At the top of a crane's fixed bearing housing, a lip seal faces upward into a dusty workshop. It needs a cover that keeps dirt off it and stops it creeping out when grease is pumped in below.

- Housing: a flat top face, 220 mm across outside and 182 mm inside, with three M5 threads, 12 mm deep, evenly spaced on a 200 mm circle.
- Seal: 180 mm across outside, its face 1 mm below the housing's top.
- Turning ring: 140 mm across, rising through the middle on the same axis. It turns by hand at about 2 rpm and must not be touched.
- Room above: the boom sweeps round 28 mm above the housing's top.
- No load but the push of grease on the seal.
- 150 a year.

A flat ring does both jobs. Its bore is 142 mm, which leaves 1 mm round the turning ring, and from there it covers the seal to the outside of the housing. The seal can creep only 1 mm before it meets the plate.

The ring has no spigot, so its screws must centre it. I countersink the three 5.5 mm holes: the cone-shaped heads draw it to the middle and keep the 1 mm gap even.

It is laser cut from 6 mm S235, then countersunk and painted. The countersinks go 2.85 mm deep, so 3.15 mm of plate remains under the heads. At 6 mm it also stays 22 mm below the boom.

The part in CadQuery (millimetres):

```python
"""Dust cap. Keeps dirt off the head's upper seal, and the seal in its bore."""

import cadquery as cq

MAIN_NECK, MAIN_OUTSIDE = 140, 220
DUST_T, DUST_GAP, DUST_CIRCLE = 6, 1, 200
CAP_SCREWS = 3
CAP_HOLE = 5.5
CAP_SCREW_HEAD_D = 11.2

cap = (
    cq.Workplane("XY")
    .circle(MAIN_OUTSIDE / 2)
    .circle(MAIN_NECK / 2 + DUST_GAP)
    .extrude(DUST_T)
    .faces(">Z")
    .workplane(origin=(0, 0, DUST_T))
    .polarArray(DUST_CIRCLE / 2, 0, 360, CAP_SCREWS)
    .cskHole(CAP_HOLE, CAP_SCREW_HEAD_D, 90)
)

result = cap
```
